Each contact of our switch is opened by a cam and closed by a spring. The part wanted here rides on the cam, lifts the contact bridge and keeps bridge and spring in place.

All distances are from the cam's axis. The greased polyamide cam has a full radius of 8 mm and a notch floor at 5.5 mm. With the contact closed, the bridge's inner face is at 13.1 mm; with the cam at full radius it must be at 14.9 mm. The bridge is 0.8 mm thick and has a 4.4 mm waist between notches 3.2 mm wide. Behind it sits a spring of 4.4 mm outer diameter, pushing inward with up to 6.6 N.

The guide runs from 8.4 to 12.4 mm and is 3.4 mm wide and 8.8 mm high, a little less at its floor. A ledge at 18.4 mm limits the outward end. We need 600,000 a year. Arcs occur close by.

It slides in a guide with about 0.2 mm of play a side, beside warm contacts. Flame-retardant, glass-filled PBT hardly swells with moisture, so the guide stays free. At 600,000 a year it is injection moulded.

The body is 3 mm thick and 8.5 mm high. With the contact closed its rounded nose reaches in to 6.2 mm. The cam's full radius then lifts it by 1.8 mm, and in the notch 0.7 mm of play remains, so the spring alone presses the contact and follows its wear. The nose is 3.6 mm wide with a radius of about 1.45 mm.

Outward, two prongs form a fork with a 4.6 mm gap. They pass through the bridge's notches and hold both its 4.4 mm waist and the spring. They end at 16.1 mm, or 17.9 mm when lifted, which keeps 0.5 mm to the ledge.

The mould draws along the travel, so no parting line crosses the nose.

The model, in CadQuery:

```python
"""Follower. X from the switch's axis. Its nose rides on the greased cam; its fork holds the bridge and the spring."""

import cadquery as cq

DRAFT = 0.5
WALL = 1.2
FIT = 0.05
PLAY = 0.2
RUN = 0.3
PITCH = 10
CELL = PITCH - WALL
LEDGE_X = 18.4
CAM_R = 8
LIFT = 1.8
STRIP = 1.2
LEG_X = 11
BRIDGE_T = 0.8
WAIST = 4.4
FIXED_TIP, MOVING_TIP = dict(height=0.7, dome=0, grip=STRIP), dict(height=0.8, dome=0.2, grip=BRIDGE_T)
FOLLOWER_T, NOSE_W, NOSE_L = 3, 3.6, 2.8
BRIDGE_X = LEG_X + STRIP / 2 + FIXED_TIP["height"] + MOVING_TIP["height"]
OVERTRAVEL = 0.5

shoulder = CAM_R - LIFT + NOSE_L
width = CELL - RUN
gap = WAIST + PLAY

body = (
    cq.Workplane("ZY", origin=(BRIDGE_X, 0, 0))
    .rect(width, FOLLOWER_T)
    .extrude(BRIDGE_X - shoulder, taper=DRAFT)
)
fork = (
    cq.Workplane("YZ", origin=(BRIDGE_X, 0, 0))
    .pushPoints([(0, -(width + gap) / 4), (0, (width + gap) / 4)])
    .rect(FOLLOWER_T, (width - gap) / 2)
    .extrude(LEDGE_X - LIFT - OVERTRAVEL - BRIDGE_X, taper=DRAFT)
)
nose = (
    cq.Workplane("XY")
    .center(shoulder, 0)
    .slot2D(2 * NOSE_L, FOLLOWER_T - 2 * FIT)
    .extrude(NOSE_W / 2, both=True)
)

result = body.union(fork).union(nose)
```
